Two of these tie a robot's side walls together and carry its electronics shelf, so the year's need is 400. The walls are steel, with inner faces at x ±130 from the robot's middle. The shelf's underside lies 184 above the floor. Its M5 screws come down through it at x ±105, on the beam's centre line.

The front beam crosses over a battery whose top is at 167 and which must slide out beneath it. Shelf, units and wiring weigh up to 5 kg together, shared by two beams; double that for jolts. The shelf is lifted out for service, so its screws must go in from above without anyone holding a nut. Dry indoor air.

There are 17 mm between battery and shelf, and the beam has to hold a thread. Flat bar 30 x 8 in S235 does both: 9 mm stays free over the battery, and an M5 thread through 8 mm is 1.6 diameters long.

The bar is sawn to 260, the distance between the walls, and welded at both ends. Load hardly matters: 50 N at mid-span makes 50 x 260/4 = 3.3 N m, or 10 MPa over 30 x 8²/6 mm³. The 30 mm width gives the shelf a broad seat and leaves 12.5 mm of steel beside each thread. The two holes are tapped in a jig after welding, so that weld shrinkage doesn't shift them against the shelf.

The part in CadQuery (millimetres):

```python
"""Cross beam. z counts from its underside, 176 above the floor."""

import cadquery as cq

WALL_X = 130
BEAM_W = 30
BEAM_T = 8
BEAM_HOLE_X = 105


def make_cross_beam():
    return (
        cq.Workplane("XY")
        .rect(2 * WALL_X, BEAM_W)
        .extrude(BEAM_T)
        .faces(">Z")
        .workplane(origin=(0, 0, BEAM_T))
        .pushPoints([(-BEAM_HOLE_X, 0), (BEAM_HOLE_X, 0)])
        .hole(5)
    )


result = make_cross_beam()
```
